- Keeps a spare flint inside the hollow filler screw of a lighter.
- Datum: the screw's open end, Ø5 outside, tapped M3 x 0.5 to a depth of 5.2 mm.
- The flint's end lies 4.4 below the datum; it should not rattle much.
- Taken out with bare fingers, no tool, once the filler screw is out.
- Goes in and out of the tank through an M6 x 0.75 thread, 5.19 at its crests.
- Sits in petrol and cotton wool, out of sight.
- No sealing needed.
- Quantity: 2,000 a year.

Fingers need as much head as the M6 thread will pass, so I make it 4.8 in diameter and 2.5 high. That clears the crests by 0.2 a side and stays just inside the screw's own 5 mm end. On a smooth head, fingers wet with petrol can slip if the cap was done up dry, so the head has a straight knurl of 0.5 pitch, 0.2 deep, over its full height. It is rolled in the same chucking on a blank turned to 4.6, because rolling raises the crests, and they may come to no more than 4.8.

The threaded shank is 4.2 long. It stops 0.2 above the flint, which keeps the flint from rattling without pressing on it, and leaves 1 mm of tapped depth to spare.

It is turned from C360 brass in one chucking. A 0.9 relief under the head lets the head seat flat on the screw, and a chamfer at the tip starts the thread. Nobody sees it and petrol does not attack brass, so it stays unplated and the small thread keeps its fit.

The model, in FreeCAD:

```python
"""Store cap."""

import FreeCAD as App
import Part
from FreeCAD import Vector

CAP_D = 4.8
CAP_H = 2.5
KNURL_TEETH = 29  # 0.5 pitch round the 4.6 blank
KNURL_DEPTH = 0.2
CAP_THREAD = 3
CAP_PITCH = 0.5
CAP_L = 4.2
THREAD_RELIEF = 0.9  # or 1.6 pitches


def turned(*profile):
    """A solid of revolution about z from its (diameter, z) corners."""
    points = [Vector(d / 2, 0, z) for d, z in profile]
    face = Part.Face(Part.makePolygon(points + points[:1]))
    return face.revolve(Vector(0, 0, 0), Vector(0, 0, 1), 360)


def thread_profile(d, pitch, shoulder, tip):
    """A threaded end from its tip to its shoulder, with lead chamfer and relief."""
    way, core = (1 if shoulder > tip else -1), round(d - 1.3 * pitch, 1)
    relief, lead = shoulder - way * max(THREAD_RELIEF, 1.6 * pitch), (d - core) / 2
    return [(core, tip), (d, tip + way * lead), (d, relief), (core, relief), (core, shoulder)]


cap = turned(
    (0, -CAP_L),
    *thread_profile(CAP_THREAD, CAP_PITCH, 0, -CAP_L),
    (CAP_D, 0),
    (CAP_D, CAP_H),
    (0, CAP_H),
)

# Straight knurl over the whole head; its crests stay at CAP_D
r = CAP_D / 2
corners = [
    Vector(r + KNURL_DEPTH, 0, 0),
    Vector(r, KNURL_DEPTH, 0),
    Vector(r - KNURL_DEPTH, 0, 0),
    Vector(r, -KNURL_DEPTH, 0),
]
groove = Part.Face(Part.makePolygon(corners + corners[:1])).extrude(Vector(0, 0, CAP_H))
cap = cap.cut(
    [
        groove.rotated(Vector(0, 0, 0), Vector(0, 0, 1), i * 360 / KNURL_TEETH)
        for i in range(KNURL_TEETH)
    ]
)

result = cap
Part.show(result)
```
